The lower body shell of a spraying drone has eight hollow pillars. Through each runs a 10 mm metal spacer that carries the landing gear; the shell itself must carry none of that load. We need something on each pillar's end that lets the frame plate above press the shell gently down on its supports, without rattle.

The pillar's end is a flat ring, 10.6 mm inside and 14.8 outside. The plate's flat underside lies 2 mm above it, give or take moulding tolerance. There is room out to 20 mm across. Expect vibration, dust and damp, up to 40 °C outside. Eight per drone, 40,000 a year.

The pad must fill a 2 mm gap that varies, and push lightly. A hard washer would pass gear load into the shell, so it is soft foam, 3 mm thick and squeezed by a third. It still presses if the gap opens by a few tenths.

The bore is 10.6 mm. That matches the pillar's and leaves 0.3 mm a side round the spacer, so the foam doesn't drag on it during assembly. The outside is 16.6 mm, 0.9 mm a side beyond the pillar's end, so a pad bonded slightly off centre still covers the face. That leaves a ring 3 mm wide, as wide as it is thick, which stands up while it is squeezed.

A plain ring of one thickness is cut from sheet on a steel-rule die, which at 40,000 a year costs almost nothing in tooling.

CAD program (CadQuery, mm):

```python
"""Pillar pad."""

import cadquery as cq

STANDOFF_D = 10
PILLAR_D = 15.6
PILLAR_PLAY = 0.6
PILLAR_PAD_T = 3

bore = STANDOFF_D + PILLAR_PLAY
outside = PILLAR_D + 1
high = PILLAR_PAD_T

result = cq.Workplane("XY").circle(outside / 2).circle(bore / 2).extrude(high)
```
